This cup closes a 70 mm square motor's rear and carries bearing, encoder and connectors; 6,000 a year, some hosed down. In mm, rearward from the front joint face and seen from behind, it enters a 60 bore, sealed by a 1.5 O-ring, with four M3 screws on a 66 circle at 45°, each with a 6.35 bonded seal under its head as they lie outside that ring, and a 2 dowel 32.5 left; a sliding 26 bearing (105 N radial) lies from −3.5 to 4.5, with 2 behind for a spring; M3 threads serve the encoder's arm at ±25.5, 16 back, and earth at 27.5 right, 12 up, 10 back; the cover, at 33.5, has a 64.3 rounded-square pilot, a 1.5 O-ring and M3 screws on an 84 circle. Two connectors sit on top, 14.5 back and 15 either side, each with a 16 opening and M2.5 screws on a 19.8 square; sockets of 5.4 × 13.8 and 3.6 × 5.6 pass through at radius 21.6, 67.5°, and 22.8, 120°; the first has a catch that stands 0.7 out from its outer side.

With so many bosses and openings on one cup, die casting in A380 forms most of the shape, and machining is left for what must fit. The bearing seat, spigot and joint face are turned together. The seat is 26.01 mm, so the bearing can slide under its spring, and the hub round it has a 3 mm wall.

The cast sides carry draft and extra skin, and are milled to 70 mm so that they lie flush with the body. Inside, the cavity tapers by 1.75° from 64 mm at the rim.

The connector screws need holes nearly 7 mm deep in a wall of 3 to 4 mm. Four ribs under the top wall thicken it to 7.8 mm there, leaving about 1 mm under each drill point, so the holes stay blind and tight. The cover's screws stand in the corners, outside its O-ring. Two windows in the bearing wall let the sockets through.

CAD program (build123d, mm):

```python
"""Rear section. z runs rearward from the front joint face, on the motor's axis; y points up, and x to the right seen from behind."""

import math
from functools import cache
from build123d import *

SQUARE, CORNER_R = 70, 7
FLANGE_T = 9
HOUSING_L = 57.5
REAR_L = 33.5
REAR_AT = FLANGE_T + HOUSING_L
STOCK = 0.4  # left on cast faces that are machined
CAST_R, SMALL_R = 1, 0.6  # inside corners of the castings
LEAD_IN = 0.5  # chamfer on the bearing's bore and the spigot
SPIGOT_L, SPIGOT_PLAY, SPIGOT_WALL = 4.5, 0.03, 3
GLAND_W = 2
GLAND_DEEP = 1.2
GLAND_AT = 1.3
PITCH = {2.5: 0.45, 3: 0.5, 4: 0.7}
M3_CLOSE = 3.2
DRILL_POINT = 140
DOWEL_L = 8
DOWEL_IN = 5
DOWEL_SLIP = 2.1
DOWEL_OFF = 32.5
CORE_DRAFT = 3.5
STATOR_BORE = 60
BODY_SCREW_PCD = 66
CAVITY, CAVITY_R, CAVITY_DRAFT, REAR_WALL, REAR_SKIN, REAR_DRAFT = 64, 18.5, 1.75, 3, 0.8, 0.85
MOUTH, MOUTH_DEEP, REBATE_W = 64.4, 3, 1.85  # takes the cover's pilot and O-ring
REAR_BEARING = (10, 26, 8, 15.1)  # 6000
REAR_BEARING_AT, REAR_SEAT_PLAY = 63, 0.01
WAVE_GAP = 2
REAR_SEAT_END = REAR_BEARING_AT + REAR_BEARING[2] + WAVE_GAP - REAR_AT
REAR_HUB_D, REAR_HUB_END, REAR_LIP_D = 32, 8.5, 18
PAD_D, PAD_TOP, BOSS_D, BOSS_DRAFT = 6.8, 5, 6.4, 2.5
ARM_SPAN, ARM_BOSS_TOP, EARTH_AT, EARTH_BOSS_TOP, BOSS_THREAD = 51, 16, (27.5, 12), 10, 6.5
ARM_SPOT_D, SPOT_D = 10, 7
RIB_W, RIB_TIP, RIB_END = 6, 27.2, 28  # ribs keep the connector screws' holes blind
WINDOW_PLAY, WINDOW_EDGE, WINDOW_DRAFT = 0.6, 25.7, 5  # the stator's two sockets stand through the bearing wall
CORNER_PCD, CORNER_CORE_D, CORNER_CORE_DEEP, COVER_THREAD = 84, 5.2, 24, 8.5
PHASE_SOCKET = (5.4, 13.8, 12.8)
PHASE_SOCKET_R = 21.6
PHASE_SOCKET_TURN = 67.5
CATCH = 0.7
SWITCH_SOCKET = (3.6, 5.6, 12)
SWITCH_SOCKET_R = 22.8
SWITCH_SOCKET_TURN = 120
PORT_AT, PORT_OFF = 81, 15
PORT_D, PORT_EDGE, PORT_DEEP, PORT_THREAD = 16, 0.3, 9.5, 5.5
PORT_SCREW = 2.5
BASE_SCREWS = 19.8


def polar(radius, degrees):
    return radius * math.cos(math.radians(degrees)), radius * math.sin(math.radians(degrees))


def lean(length, degrees):
    return length * math.tan(math.radians(degrees))


def bolt_circle(pcd, first, count=4):
    return [polar(pcd / 2, first + k * 360 / count) for k in range(count)]


BODY_SCREWS = bolt_circle(BODY_SCREW_PCD, 45)
CORNER_SCREWS = bolt_circle(CORNER_PCD, 45)
ARM_SCREWS = bolt_circle(ARM_SPAN, 0, 2)
REAR_DOWEL = (-DOWEL_OFF, 0)
DOWEL_ROOM = DOWEL_L - DOWEL_IN + 0.5
QUARTERS = [(1, 1), (-1, 1), (-1, -1), (1, -1)]
PORTS = [(side * PORT_OFF, PORT_AT - REAR_AT) for side in (-1, 1)]
PORT_SCREWS = [(x + a * BASE_SCREWS / 2, z + b * BASE_SCREWS / 2) for x, z in PORTS for a, b in QUARTERS]
UP = (Align.CENTER, Align.CENTER, Align.MIN)


def turned(outline, rounded=(), radius=CAST_R):
    """A body of revolution about z from its (radius, z) corners; those listed in rounded get a fillet."""
    with BuildPart() as body:
        with BuildSketch(Plane.XZ) as section:
            with BuildLine():
                Polyline(*outline, close=True)
            make_face()
            if rounded:
                fillet([section.vertices().sort_by_distance((*outline[k], 0))[0] for k in rounded], radius)
        revolve(axis=Axis.Z)
    return body.part


def drill_point(d):
    return lean(d / 2, 90 - DRILL_POINT / 2)


def drilled(d, depth):
    """A blind hole down from z = 0."""
    return turned([(0, 0), (d / 2, 0), (d / 2, -depth), (0, -depth - drill_point(d))])


def tap_drill_depth(d, thread):
    return thread + 2 * PITCH[d]


def tapped(d, thread):
    """A blind tapped hole down from z = 0."""
    core, depth = d - PITCH[d], tap_drill_depth(d, thread)
    return turned([(0, 0), (d / 2, 0), (d / 2, -thread), (core / 2, -thread), (core / 2, -depth), (0, -depth - drill_point(core))])


def core_pin(d, z0, z1, draft=CORE_DRAFT, tip=0):
    """A tapered pin of the die, d across at its root z0; tip rounds its end."""
    return turned([(0, z0), (d / 2, z0), (d / 2 - lean(abs(z1 - z0), draft), z1), (0, z1)], (2,) * bool(tip), tip)


def cast_spigot(d, face, end):
    """A spigot with its stock, draft and a radius at its root on the cast face."""
    sunk = face - math.copysign(0.2, end - face)
    root = d / 2 + STOCK * 0.7 + lean(abs(end - face), CORE_DRAFT)
    return turned([(0, sunk), (root + 1, sunk), (root + 1, face), (root, face), (d / 2 + STOCK * 0.7, end), (0, end)], (3,), SMALL_R)


def outside_edges(part):
    """The sharp edges that stand out of a body."""
    faces = {}
    for face in part.faces():
        for edge in face.edges():
            faces.setdefault(edge, []).append(face)
    normals = {edge: [face.normal_at(edge @ 0.5) for face in pair] for edge, pair in faces.items() if len(pair) == 2}
    return [edge for edge, (a, b) in normals.items() if a.dot(b) < 0.98 and not part.is_inside(edge @ 0.5 + (a - b).normalized() * 0.05)]


def from_front(points, z=0):
    return Locations(*[Location((x, y, z), (180, 0, 0)) for x, y in points])


def from_rear(points, z):
    return Locations(*[(x, y, z) for x, y in points])


def spigot_outline(bore, face, way):
    """From the joint face along a spigot, through its O-ring groove, to its chamfered end."""
    r, groove = (bore - SPIGOT_PLAY) / 2, bore / 2 - GLAND_DEEP
    steps = [(r, 0), (r, GLAND_AT), (groove, GLAND_AT), (groove, GLAND_AT + GLAND_W), (r, GLAND_AT + GLAND_W), (r, SPIGOT_L - LEAD_IN), (r - LEAD_IN, SPIGOT_L)]
    return [(radius, face + way * along) for radius, along in steps]


def cavity_outline(side):
    """The rounded square of the rear cavity, or one parallel to it."""
    with BuildSketch() as outline:
        RectangleRounded(side, side, CAVITY_R + (side - CAVITY) / 2)
    return outline.sketch


@cache
def rear_room():
    # what the die's core forms inside
    rim = REAR_L + STOCK
    with BuildPart() as room:
        with BuildSketch(Plane.XY.offset(rim)):
            add(cavity_outline(CAVITY))
        extrude(amount=REAR_WALL - rim, taper=CAVITY_DRAFT)
        add(core_pin(REAR_HUB_D + 0.5, 0, REAR_HUB_END, BOSS_DRAFT), mode=Mode.SUBTRACT)
        # pads under the body screws, bosses for torque arm and earth, ribs under the connector screws; all run into the wall
        bosses = [(at, 45 + 90 * k, PAD_D, PAD_TOP + STOCK) for k, at in enumerate(BODY_SCREWS)]
        bosses += [(at, 180 * k, BOSS_D, ARM_BOSS_TOP + STOCK) for k, at in enumerate(ARM_SCREWS)] + [(EARTH_AT, 0, BOSS_D, EARTH_BOSS_TOP + STOCK)]
        bosses += [((a * PORT_OFF + b * BASE_SCREWS / 2, RIB_TIP + RIB_W / 2), 90, RIB_W, RIB_END) for a, b in QUARTERS]
        for (x, y), turn, d, top in bosses:
            with BuildSketch(Plane.XY.offset(top)):
                with Locations(Location((x, y), turn) * Location((d / 2, 0))):
                    SlotCenterToCenter(d, d)
            extrude(amount=REAR_WALL - top, taper=-(CAVITY_DRAFT if top == RIB_END else BOSS_DRAFT), mode=Mode.SUBTRACT)
        fillet([edge for edge in outside_edges(room.part) if edge.center().Z < REAR_L], 0.8 * CAST_R)
        with Locations(*CORNER_SCREWS):
            add(core_pin(3 - PITCH[3], rim, CORNER_CORE_DEEP, 3))  # leads for the cover screws' tap drill
    return room.part


@cache
def rear_casting():
    rim, front = REAR_L + STOCK, -SPIGOT_L - STOCK
    hub, inner = REAR_HUB_D / 2, STATOR_BORE / 2 - SPIGOT_WALL
    with BuildPart() as casting:
        with BuildSketch(Plane.XY.offset(rim)):
            RectangleRounded(SQUARE + 2 * REAR_SKIN, SQUARE + 2 * REAR_SKIN, CORNER_R + REAR_SKIN)
        extrude(amount=-rim - STOCK, taper=REAR_DRAFT)
        add(cast_spigot(STATOR_BORE, -STOCK, front))
        add(turned([(hub, front), (hub + lean(SPIGOT_L, 4.5), -STOCK), (inner - lean(SPIGOT_L, 4.5), -STOCK), (inner, front)], (1, 2)), mode=Mode.SUBTRACT)
        add(rear_room(), mode=Mode.SUBTRACT)
        add(core_pin(REAR_BEARING[1] - 1.4 * STOCK, front, REAR_SEAT_END - STOCK, 3, SMALL_R), mode=Mode.SUBTRACT)
        add(core_pin(REAR_LIP_D - 2 * STOCK, REAR_SEAT_END - STOCK, REAR_HUB_END), mode=Mode.SUBTRACT)
        with Locations(*CORNER_SCREWS):
            add(core_pin(CORNER_CORE_D, -STOCK, CORNER_CORE_DEEP, 2, SMALL_R), mode=Mode.SUBTRACT)
        # windows for the phase socket with its catch, and for the thermal switches' socket; they open toward the stator
        with BuildSketch(Plane.XY.offset(REAR_WALL)) as windows:
            with PolarLocations(PHASE_SOCKET_R + CATCH, 1, PHASE_SOCKET_TURN):
                Rectangle(PHASE_SOCKET[0] + 2 * (WINDOW_PLAY + CATCH), PHASE_SOCKET[1] + 2 * WINDOW_PLAY)
            with PolarLocations(SWITCH_SOCKET_R, 1, SWITCH_SOCKET_TURN):
                Rectangle(SWITCH_SOCKET[0] + 2 * WINDOW_PLAY, SWITCH_SOCKET[1] + 2 * WINDOW_PLAY)
            Circle(WINDOW_EDGE, mode=Mode.INTERSECT)
            fillet(windows.vertices(), CAST_R)
        extrude(amount=-REAR_WALL - STOCK - 1.5 * CAST_R, taper=-WINDOW_DRAFT, mode=Mode.SUBTRACT)
    return casting.part


def rear_bore_outline():
    seat = (REAR_BEARING[1] + REAR_SEAT_PLAY) / 2
    return [(seat + LEAD_IN, -SPIGOT_L), (seat, LEAD_IN - SPIGOT_L), (seat, REAR_SEAT_END), (REAR_LIP_D / 2, REAR_SEAT_END), (REAR_LIP_D / 2, REAR_HUB_END + 1)]


on_top = lambda points: Locations(*[Location((x, SQUARE / 2, z), (-90, 0, 0)) for x, z in points])
with BuildPart() as rear:
    add(rear_casting())
    # turned: joint face, spigot and bearing seat
    add(turned([(0, -2 * SPIGOT_L), (SQUARE, -2 * SPIGOT_L), (SQUARE, 0), *spigot_outline(STATOR_BORE, 0, -1), *rear_bore_outline(), (0, REAR_HUB_END + 1)]), mode=Mode.SUBTRACT)
    # milled flush with the housing
    with BuildSketch(Plane.XY.offset(REAR_L)):
        RectangleRounded(SQUARE, SQUARE, CORNER_R)
    extrude(amount=-REAR_L - SPIGOT_L, mode=Mode.INTERSECT)
    for side, deep in ((MOUTH, MOUTH_DEEP), (MOUTH + 2 * REBATE_W, GLAND_DEEP)):
        with BuildSketch(Plane.XY.offset(REAR_L)):
            add(cavity_outline(side))
        extrude(amount=-deep, mode=Mode.SUBTRACT)
    for points, top, spot in ((ARM_SCREWS, ARM_BOSS_TOP, ARM_SPOT_D), ([EARTH_AT], EARTH_BOSS_TOP, SPOT_D)):
        with from_rear(points, top):
            Cylinder(spot / 2, 2 * STOCK, align=UP, mode=Mode.SUBTRACT)
            add(tapped(3, BOSS_THREAD), mode=Mode.SUBTRACT)
    with from_rear(BODY_SCREWS, PAD_TOP):
        Cylinder(SPOT_D / 2, REAR_L, align=UP, mode=Mode.SUBTRACT)
        Hole(M3_CLOSE / 2, PAD_TOP)
    with from_rear(CORNER_SCREWS, REAR_L):
        add(tapped(3, COVER_THREAD), mode=Mode.SUBTRACT)
    with from_front([REAR_DOWEL]):
        add(drilled(DOWEL_SLIP, DOWEL_ROOM), mode=Mode.SUBTRACT)
    with on_top(PORTS):
        CounterSinkHole(PORT_D / 2, PORT_D / 2 + PORT_EDGE, PORT_DEEP, 90)
    with on_top(PORT_SCREWS):
        add(tapped(PORT_SCREW, PORT_THREAD), mode=Mode.SUBTRACT)

result = rear.part
```
